In a compact motor the front end turns come within 1.6 mm of an earthed bearing hub. An insulating barrier is needed between them, 20,000 a year.

Measured from the top of the plastic fence round the end turns, along the axis toward the hub:
- the copper stays 0.6 mm below the fence's top;
- the hub's face, up to 27.5 mm in radius, lies 1.0 mm above it;
- a step in the housing lies 0.5 mm above it, from radius 35.6 outward, inside a bore of radius 36.7.

The fence has three pegs, 1 mm across and 1.8 mm high, at radius 34.8 and 120 degrees apart. A bearing 47 mm across must pass through the barrier after it is fitted. The winding is insulated to class F, 155 C, and works at 311 V, the hub reaches about 105 C, and the whole is soaked in resin.

Only 0.5 mm is free between the fence and the housing's step, so a thin sheet does the job where a moulded part would be too thick. Plain PET film would withstand the hub's 105 C, but it is good for only about 130 C, and the end turns, 0.6 mm from it, may reach 155 C. So the ring is a polyester film-and-fleece laminate (DMD) of class F, 0.25 mm thick, which insulates well at this voltage and leaves 0.25 mm under the step. It is a flat shape and is die-cut.

The bore is 47.4 mm, so the 47 mm bearing passes with 0.2 mm all round while the laminate still covers the hub's face. The outside is 72.4 mm, 0.5 mm clear of the housing in radius.

Three 1.2 mm holes drop over the 1 mm pegs and keep the ring central until the resin sets. Outside each hole 0.8 mm of laminate remains, enough for a part that carries no load.

CAD program (CadQuery, mm):

```python
"""End ring. Class F polyester laminate (DMD) between the front end turns and the bearing's hub; it hangs on the end insulator's pegs."""

import math
import cadquery as cq


def polar(radius, degrees):
    return radius * math.cos(math.radians(degrees)), radius * math.sin(math.radians(degrees))


LINER_T = 0.25
END_RING_R = 36.2
END_RING_BORE = 47.4
PEG_D, PEG_R, PEG_ANGLES = 1.2, 34.8, (0, 120, 240)

result = (
    cq.Workplane("XY")
    .circle(END_RING_R)
    .circle(END_RING_BORE / 2)
    .pushPoints([polar(PEG_R, a) for a in PEG_ANGLES])
    .circle(PEG_D / 2)
    .extrude(LINER_T)
)
```
